- Comfort cover for one steel handle of 160 mm pliers; the same piece must fit both handles. 600,000 a year.
- Datum: pivot axis on the tool's middle plane; Y to the nose, X outward (mm).
- Handle core, as outer edge X, width × thickness: 13.8, 9.4 × 9.4 at Y −15; 17.3, 7.1 × 8.7 at Y −45; 20.2, 5.1 × 7.9 at Y −70; 22, 2.6 × 5.4 at Y −102.5. Its domed tip ends at Y −104.2. Barbs 0.4 high stand on both faces.
- The core grows from a root 10.3 wide and 10 thick, which ends 13 from the pivot, square to a line 13° off −Y through the pivot; its inner edge lies on that line.
- The opposite cover is the mirror image about X 0; they must not touch when shut.
- Room: X up to 30, Y down to −116. Toward the pivot, stay clear of the joint's turning disc, radius 11, and below the opposite jaw, whose heel comes down to a line through the pivot 23° below X when the pliers open.
- Hand: 500 N squeeze, 300 N pull along the handle. The thumb must not slide forward.
- Dry workshop, not for live work.

A soft, shaped cover in this number points to injection-moulded TPE. The mould parts on the middle plane, and the shape is the same on both sides of it, so turning the piece over fits it to the other handle.

The blind bore is 0.3 mm under the core on each side, so it grips all round, and it clears the tip by 0.5 mm. It narrows along a line 7° off the tool's axis, which lets a plain core draw out of the mouth. A socket there closes on the handle's root. Glue and the barbs take the pull; about 2,200 mm² at an assumed 0.5 MPa would hold 1,100 N, still to be tested.

Outside, the handle is 13.5 mm thick over most of its length to spread the squeeze. The guard reaches X 25 and the hollow behind it drops to 18.6, a 6.4 mm stop for the thumb. The guard's inner edge stays about 0.5 mm short of X 0. Twenty-four fine grooves on the inner side give hold to a finger that opens the handles.

CAD program (FreeCAD, mm):

```python
"""Grip."""

import FreeCAD as App
import Part
from FreeCAD import Vector
from math import cos, radians, sin, tan

length = 160
thick = 10
face_z = thick / 2
nose_y = 46
cheek_x = 13
shoulder_angle = 23
root_angle, root_length = 13, 13  # the handle's root ends inside the grip
tang_draft, tang_round = 7, (0.3, 0.3)
tang_rows = [(12.8, -9.6, 9.6, root_angle, 9.6), (13.8, -15, 9.4, 12, 9.4), (14.6, -22, 9, 10, 9.2), (15.8, -32, 8.3, 7, 9),
             (17.3, -45, 7.1, 3, 8.7), (18.8, -58, 5.6, 0, 8.4), (20.2, -70, 5.1, 0, 7.9), (21.5, -82, 4.8, 0, 7.2),
             (22.1, -93, 4, 0, 6.4), (22, -102.5, 2.6, 0, 5.4)]
tang_tip = 1.8
core_angle = 7  # the way that the core draws and the grip is pushed on
core_slope = tan(radians(core_angle))
bore_rows = [(13.1, -8.5, 10.2, root_angle, 9.8), *tang_rows[1:]]
squeeze, tip_room = 0.3, 0.5  # the blind bore is tight on the tang and clear of its tip
grip_thick, grip_draft, grip_round = 13.5, 2, (0.38, 0.18)
grip_z, grip_end = grip_thick / 2, nose_y - length
collar_rows = [(16.1, -8.1, 15, root_angle, 14.5), (17, -8.6, 16.6, root_angle, 15.5), (19.5, -12.3, 19.4, 15.5, 16),
               (23, -16, 23.3, 18, 16.5), (24, -16.2, 24.7, 18, 18), (25, -17.8, 25.7, 18, 18)]
sweep_rows = [collar_rows[-1], (21.5, -22, 21.2, 14, 15.5), (19.4, -26, 18.3, 10, 14), (18.6, -30, 16.6, 6, grip_thick)]
handle_rows = [(18.6, -30, 14.8, 6, grip_thick), (19.6, -37, 14.2, 2, grip_thick), (22.2, -46, 14.1, 0, grip_thick),
               (24.8, -55, 14.1, 0, grip_thick), (26.5, -64, 13.6, 0, grip_thick), (27, -73, 13.1, 0, grip_thick),
               (26.6, -82, 12.9, 0, grip_thick), (25.5, -91, 12.8, 0, grip_thick), (24, -100, 12.9, 0, 13.4),
               (22.5, -106, 12.4, 0, 12.8), (20.6, -110, 11.1, 0, 11.5), (18.7, -112, 9.4, 2, 9.6),
               (16.7, -113.1, 6.2, 5, 6.5), (14.6, grip_end + 0.3, 2.7, core_angle, 3)]
ribs, rib_pitch, rib_depth = 24, 1.35, 0.4
panel_back = [(14.6, -27.5), (15.9, -37), (18.7, -46), (22.5, -60.2)]
panel_end, panel_depth = (12, -67.5), 0.8
grooves = [(26.7, -66.1, 32), (26.7, -79.9, 22), (25.1, -93.5, 17)]  # x and y on the back, slant
groove_depth, groove_length = 1.1, 13.5
fields = [(22.1, -70.8, 28), (21.8, -83.8, 19)]  # upper outer corner, slant
slots, slot_pitch, slot_width, slot_length, slot_depth, slot_draft = 4, 1.4, 0.9, 7.2, 0.6, 30


def bezier(points):
    """A Bezier edge on the given poles."""
    curve = Part.BezierCurve()
    curve.setPoles(points)
    return curve.toShape()


def sections(rows, draft_angle=grip_draft, rounds=grip_round):
    """Rounded half sections that stand on the parting plane."""
    wires = []
    for x, y, width, slant, thickness in rows:
        h = thickness / 2
        back, belly, lean = rounds[0] * width, rounds[1] * width, 0.7 * h * tan(radians(draft_angle))
        a = radians(slant)
        outline = [(0, 0), (lean, 0.7 * h), (0.35 * back, h), (back, h),
                   (width - belly, h), (width - 0.35 * belly, h), (width - lean, 0.7 * h), (width, 0)]
        p = [Vector(x - u * cos(a), y - u * sin(a), z) for u, z in outline]
        wires.append(Part.Wire([
            bezier(p[:4]),
            Part.LineSegment(p[3], p[4]).toShape(),
            bezier(p[4:]),
            Part.LineSegment(p[7], p[0]).toShape(),
        ]))
    return wires


def loft(wires, ruled=False):
    """A solid through the sections, with plane faces on the parting plane."""
    faces = []
    for face in Part.makeLoft(wires, True, ruled, False, 8).Faces:
        if face.CenterOfMass.z < 0.001:
            face = Part.Face(face.OuterWire)
            if face.normalAt(0, 0).z > 0:
                face.reverse()
        faces.append(face)
    return Part.Solid(Part.Shell(faces))


def half_taper(rows, longer=0):
    """A tapered bar above the parting plane, with a domed tip."""
    x, y, width, slant, thickness = rows[-1]
    dome = [(longer + tang_tip * sin(radians(a)), cos(radians(a))) for a in (0, 25, 50, 70)]
    tip = [(x + out * core_slope - width * (1 - f) / 2, y - out, width * f, slant, thickness * f) for out, f in dome]
    taper = loft(sections(rows[:4], tang_draft, tang_round))
    for stretch in (rows[3:7], [*rows[6:-1], tip[0]], tip):
        taper = taper.fuse(loft(sections(stretch, tang_draft, tang_round)))
    return taper


def sunk_bar(size_x, size_y, top):
    """A cutter that narrows downwards, with its upper outer corner on the z axis."""
    inset = slot_depth * tan(radians(slot_draft))
    bar = Part.makeWedge(-size_x, 0, -size_y, -size_y + inset, -size_x + inset,
                         0, slot_depth, 0, -inset, -inset)
    return bar.rotated(Vector(0, 0, 0), Vector(1, 0, 0), -90).translated(Vector(0, 0, top))


def half_sleeve():
    """The outside of the grip above its parting plane."""
    sleeve = loft(sections(handle_rows))

    # Fine ribs inside the handle
    floor = min(sleeve.Faces, key=lambda f: f.CenterOfMass.z)
    belly = sorted(floor.Edges, key=lambda e: e.Length)[-2]
    starts_on_top = belly.valueAt(belly.FirstParameter).y > belly.valueAt(belly.LastParameter).y
    top = 0 if starts_on_top else belly.Length
    points = [belly.valueAt(belly.getParameterByLength(abs(top - (k + 1) * rib_pitch))) for k in range(ribs)]
    sleeve = sleeve.cut([Part.makeCone(rib_depth, rib_depth + 0.15, grip_z, Vector(p.x, p.y, 0)) for p in points])

    # Sunk panel
    panel_z = grip_z - panel_depth
    back = [Vector(x, y, panel_z) for x, y in panel_back]
    spline = Part.BSplineCurve()
    spline.interpolate(back)
    sides = Part.makePolygon([back[-1], Vector(*panel_end, panel_z), Vector(0, panel_back[0][1], panel_z), back[0]])
    panel = Part.Wire([spline.toShape(), *sides.Edges])
    draw = Vector(0.6, -0.4, 0.7).normalize() * 2
    sleeve = sleeve.cut(Part.Face(panel).extrude(draw))

    # Grooves round the back, which run out on the face
    root = bezier([
        Vector(-groove_depth, 0, 0),
        Vector(-groove_depth - 0.2, 0, grip_z - 0.5),
        Vector(-2.5, 0, grip_z - 0.9),
        Vector(-groove_length, 0, grip_z + 0.1),
    ])
    corner = Vector(-groove_depth, 0, 0)
    profile = Part.makePolygon([corner, Vector(0.6, -2.6, 0), Vector(2.6, 2.6, 0), corner])
    groove = Part.Wire([root]).makePipeShell([profile], True, False, 1)
    for x, y, slant in grooves:
        sleeve = sleeve.cut(groove.rotated(Vector(0, 0, 0), Vector(0, 0, 1), slant).translated(Vector(x, y, 0)))

    # Ribbed fields
    slot = sunk_bar(slot_length, slot_width, grip_z + 0.1)
    gutter = sunk_bar(2 * slot_width, slots * slot_pitch, grip_z + 0.2)
    for x, y, slant in fields:
        slanted = slot.rotated(Vector(0, 0, 0), Vector(0, 0, 1), slant)
        for k in range(slots):
            sleeve = sleeve.cut(slanted.translated(Vector(x, y - k * slot_pitch, 0)))
        sleeve = sleeve.cut(gutter.translated(Vector(x + slot_width, y + 0.3, 0)))

    # Thumb sweep, guard and collar
    sleeve = sleeve.fuse(loft(sections(sweep_rows)))
    return sleeve.fuse(loft(sections(collar_rows), ruled=True))


def half_bore():
    """The blind room for the tang, with a socket at the mouth that closes on the handle's root."""
    rows = [(x - squeeze, y, w - 2 * squeeze, slant, t - 2 * squeeze) for x, y, w, slant, t in bore_rows]
    a = radians(root_angle)
    outline = Part.makePolygon([
        Vector(0, 0, 0),
        Vector(root_length * sin(a), -root_length * cos(a), 0),
        Vector(cheek_x, cheek_x * tan(a) - root_length / cos(a), 0),
        Vector(cheek_x, -cheek_x * tan(radians(shoulder_angle)), 0),
        Vector(0, 0, 0),
    ])
    socket = Part.Face(outline).extrude(Vector(0, 0, face_z))
    return socket.fuse(half_taper(rows, tip_room))


grip = half_sleeve().cut(half_bore())
result = grip.fuse(grip.mirror(Vector(0, 0, 0), Vector(0, 0, 1))).removeSplitter()
Part.show(result)
```
